The roof of a pool robot needs a cover round its controls, in sun and chlorinated water. Take the flat roof as height 0 and the robot's middle as origin, y toward the tail: a housing 49 mm wide rises to 4 mm between y = -43.5 and 35.5, and four 6 mm bosses on it, at (±17, -17) and (±9, 14), reach 7.7 mm; a power key comes up to 11.2 mm, 20 mm wide from y = -20.5 to -10 and narrowing to a strip, 5.2 mm wide at y = -2.5 and 3.2 mm at its end at y = 24; and a charging cap, 20 mm wide from y = -39.5 to -21, has a finger tab at its front and a flat loop at 6.2 to 7.4 mm that must be held near y = -48.5. A frame leaves an opening from y = -73.5 back, 77 mm wide at its front, 108 mm at y = -44, 116 mm at y = 0 and 104 mm at y = 44, the roof has screw holes at (±32, ±34), and a cord fitting with a 29 mm foot stands at y = 58.5, 10.6 mm up, on two 6.6 mm legs that pass down to the roof at x = ±9.5.

The legs carry the cord's pull straight to the roof, so the cover bears no more than a hand. ASA stands the sun, and a moulded shell with 2.2 mm under its crown is enough. Its underside there, at 8.1 mm, clears the housing's bosses by 0.4 mm.

Every opening comes from what passes through it. The key has 0.3 mm of room all round and the cap 0.4 mm at each side, with a notch in front, wider than the tab, so that a nail gets under it. The legs pass through 7.3 mm holes in a round seat, 32 mm across, that brings the cord fitting to its height.

Inside, four bosses stand on the roof at the screw holes, outside the housing, and take screws from below, so none shows on top. A small post at y = -48.5 passes through the cap's loop, and the cap cannot get lost.

The rim follows the sides of the opening: at y = 0 it is 114.4 mm wide, 0.8 mm clear of the frame at each side. Within it a groove surrounds a raised field.

The model, in build123d:

```python
"""Top panel. Heights count from the floor under the robot's wheels: the roof is at z = 161."""

from math import radians, tan
from build123d import *

SUB = Mode.SUBTRACT
BASE = (Align.CENTER, Align.CENTER, Align.MIN)
PILOT_D = 2.3
BOSS_D = 6.6
ROOF_Z = 161
PANEL_NODES, PANEL_BLENDS = "accaccca", (5, 9, 3, 3, 6)
PANEL_RIM = [(0, -72.8, 167), (38, -72.3, 167), (53.3, -43.8, 169.3), (57.2, 0, 170.3), (56.7, 35.5, 169.5), (51.2, 43.5, 168), (44.5, 76, 163.8), (0, 79, 163.8)]
PANEL_GROOVE = [(0, -68.5, 163.5), (35.3, -68, 163.5), (50.3, -42.5, 164), (54, 0, 164.5), (53.3, 34, 164.5), (48.4, 42, 164.5), (42.3, 73.8, 163.4), (0, 77, 163.4)]
PANEL_FIELD = [(0, -59.5, 170.6), (31, -58.5, 170.6), (45, -36, 170.4), (48.5, 0, 170.3), (47, 30, 169.5), (43.5, 39, 169), (36, 66, 166.8), (0, 70, 167)]
PANEL_Z, PANEL_T = 171.3, 2.2
PANEL_CROWN = [(x, y, PANEL_Z) for x, y in ((0, -50), (20, -49), (27, -32), (29, 0), (28, 16), (26, 22), (21, 31), (0, 33))]
PANEL_SCREWS = [(x, y) for x in (32, -32) for y in (-34, 34)]
KEY_OUTLINE = [(10, -20.5), (10, -10), (2.6, -2.5), (1.6, 24)]
CAP_W = 20
CAP_Y = (-39.5, -21)
CAP_TAB = (7, 3.5)
LEASH_POST = -48.5
TETHER_Y = 58.5
TETHER_LEG_X = 9.5
TETHER_SEAT_Z = 171.6
TURRET_Z = 165


def mirrored(half):
    """A whole outline from its right half."""
    return [*half, *[(-x, y) for x, y in half[::-1]]]


def level(z):
    return Plane.XY.offset(z)


def posts(places, root, tip, d, draft=0.6, mode=Mode.ADD):
    """Drafted round bosses or pockets, d across at the tip."""
    wide = d / 2 + abs(tip - root) * tan(radians(draft))
    with Locations(*[(x, y, min(root, tip)) for x, y in places]):
        Cone(*((wide, d / 2) if tip > root else (d / 2, wide)), abs(tip - root), align=BASE, mode=mode)


def holes(places, z0, z1, d):
    with Locations(*[(x, y, z0) for x, y in places]):
        Cylinder(d / 2, z1 - z0, align=BASE, mode=SUB)


def pilots(places, mouth, floor):
    """Blind, drafted holes for thread-forming screws."""
    posts(places, mouth, floor, PILOT_D - 0.1, mode=SUB)


def grown(half, out=0, up=0):
    """A half outline moved outward in plan, and up."""
    whole = [Vector(x, y) for x, y, _ in half] + [Vector(-x, y) for x, y, _ in half[-2:0:-1]]
    row = []
    for k, (x, y, z) in enumerate(half):
        a, b = ((q - p).normalized().cross(Vector(0, 0, 1)) for p, q in ((whole[k - 1], whole[k]), (whole[k], whole[k + 1])))
        step = (a + b) * (out / (1 + a.dot(b)))
        row.append((x + step.X, y + step.Y, z + up))
    return row


def between(low, high, out, up):
    """The outline halfway between two, crowned."""
    return grown([tuple((a + b) / 2 for a, b in zip(p, q)) for p, q in zip(low, high)], out, up)


def flat(half, z):
    return [(x, y, z) for x, y, _ in half]


def ring(half, nodes, blends):
    """The closed wire of lines and arcs through a half outline and its mirror image, with blended corners."""
    points = [Vector(p) for p in half] + [Vector(-x, y, z) for x, y, z in half[-2:0:-1]]
    corners = [k for k, kind in enumerate(nodes + nodes[-2:0:-1]) if kind == "c"]
    blends, spans, edges = [*blends, *blends[::-1], blends[0]], [], []
    for k, (a, b) in enumerate(zip(corners, corners[1:] + [corners[0] + len(points)])):
        p = [points[i % len(points)] for i in range(a, b + 1)]
        bowed = len(p) == 3 and (p[1] - p[0]).cross((p[2] - p[0]).normalized()).length > 0.05
        edge = Edge.make_three_point_arc(*p) if bowed else Edge.make_line(p[0], p[-1])
        spans.append(edge.trim(min(blends[k] / edge.length, 0.4), 1 - min(blends[k + 1] / edge.length, 0.4)))
    for a, b in zip(spans, spans[1:] + spans[:1]):
        reach = (b @ 0 - a @ 1).length / 3
        edges += [a, Edge.make_bezier(a @ 1, a @ 1 + (a % 1) * reach, b @ 0 - (b % 0) * reach, b @ 0)] if reach > 0.001 else [a]
    return Wire(edges)


def skin(rings, creases):
    """A solid lofted through rings, smooth from one crease to the next; open ends are closed flat."""
    faces = [face for a, b in zip(creases, creases[1:]) for face in Shell.make_loft(rings[a:b + 1], ruled=b - a == 1).faces()]
    ends = [] if rings[0] is rings[-1] else [Face(rings[0]), Face(rings[-1])]
    return Solid(Shell(faces + ends)).fix()


def panel_ring(half):
    return ring(half, PANEL_NODES, PANEL_BLENDS)


def key_outline(play=0):
    """The power key with the lamp strip behind it."""
    with BuildSketch() as outline:
        Polygon(*mirrored(KEY_OUTLINE), align=None)
        fillet(vertices(), 1)
        if play:
            offset(amount=play)
    return outline.sketch


foot = between(PANEL_GROOVE, PANEL_FIELD, 0, 0)
foot = [(x, y, z) for (x, y, _), (_, _, z) in zip(between(PANEL_GROOVE, foot, 0, 0), PANEL_GROOVE)]
outside = [flat(grown(PANEL_RIM, 0.15), ROOF_Z), PANEL_RIM, grown(PANEL_RIM, -1.1), PANEL_GROOVE, foot, PANEL_FIELD, PANEL_CROWN]
inside = [flat(grown(foot, -0.4), ROOF_Z - 1), grown(PANEL_FIELD, -1.2, -PANEL_T), grown(PANEL_CROWN, 0, -PANEL_T)]
with BuildPart() as room:
    add(skin([panel_ring(row) for row in inside], (0, 1, 2)))
    posts([(0, TETHER_Y)], ROOF_Z - 1, TETHER_SEAT_Z - PANEL_T, 27.5, 6)
    posts(PANEL_SCREWS, PANEL_Z, ROOF_Z, BOSS_D, mode=SUB)
    posts([(0, LEASH_POST)], PANEL_Z, ROOF_Z, 2.4, mode=SUB)
with BuildPart() as panel:
    add(skin([panel_ring(row) for row in outside], range(7)))
    posts([(0, TETHER_Y)], ROOF_Z + 1, TETHER_SEAT_Z, 32, 12)
    add(room.part, mode=SUB)
    with BuildSketch(level(TURRET_Z)):
        add(key_outline(0.3))
        with Locations((0, sum(CAP_Y) / 2 + 0.6)):
            RectangleRounded(CAP_W + 0.8, CAP_Y[1] - CAP_Y[0] + 2, 2.5)
        with Locations((0, CAP_Y[0])):  # room for a nail under the cap's tab
            RectangleRounded(CAP_TAB[0] + 1.5, 2 * CAP_TAB[1] + 4.5, 2)
    extrude(amount=10, mode=SUB)
    holes([(x, TETHER_Y) for x in (TETHER_LEG_X, -TETHER_LEG_X)], ROOF_Z, TETHER_SEAT_Z + 1, BOSS_D + 0.7)
    pilots(PANEL_SCREWS, ROOF_Z - 1, ROOF_Z + 8)

result = panel.part
```
